We hang a tilt cylinder between two steel side plates, each 10 mm thick, on a spherical bearing per side. The bearing is wider than the plate. I need a part on the plate's outside that completes the housing and stops the bearing from moving outward.

Measure from the plate's outer face, on the bearing's axis. The bearing's outer ring is 42 mm in diameter and 16 mm wide, with 0.6 mm edges, and its outboard end lies 4 mm beyond the face. Its 35.5 mm ball must stay free to tilt. A 25 mm journal ends 7 mm beyond the face. The side plate is rounded to 52 mm radius about the same axis.

Each bearing carries 4.9 kN across its axis, and only slight end thrust. Quantity: 600 a year.

Thickening the whole side plate to house one bearing would add weight everywhere else. A local ring does it: 80 mm outside and 6 mm thick, laser-cut from S235 and welded on. It leaves 12 mm of plate all round for the weld.

Welding would pull a finished seat out of round, so the seat is bored afterwards, through plate and ring in one pass. It is 41.98 mm, a light press on the 42 mm bearing, and goes 4 mm into the ring. The bearing then sits on 14 mm of width: 4,900 / (42 × 14) = 8 MPa.

The last 2 mm of the ring keep a 38 mm bore. That makes a shoulder which catches the outer ring inside its broken edge, yet clears the 35.5 mm ball by more than 1 mm a side. The journal passes through freely.

CAD program (FreeCAD, mm):

```python
"""Cheek ring."""

import FreeCAD as App
import Part
from FreeCAD import Vector

RING_T = 6
RING_D = 80
RING_BORE = 38
GE_D = 42
RING_SEAT = 4

GE_SEAT = GE_D - 0.02  # M7

ring = Part.makeCylinder(RING_D / 2, RING_T)
ring = ring.cut(Part.makeCylinder(RING_BORE / 2, RING_T + 2, Vector(0, 0, -1)))
ring = ring.cut(Part.makeCylinder(GE_SEAT / 2, RING_SEAT + 1, Vector(0, 0, -1)))

result = ring
Part.show(result)
```
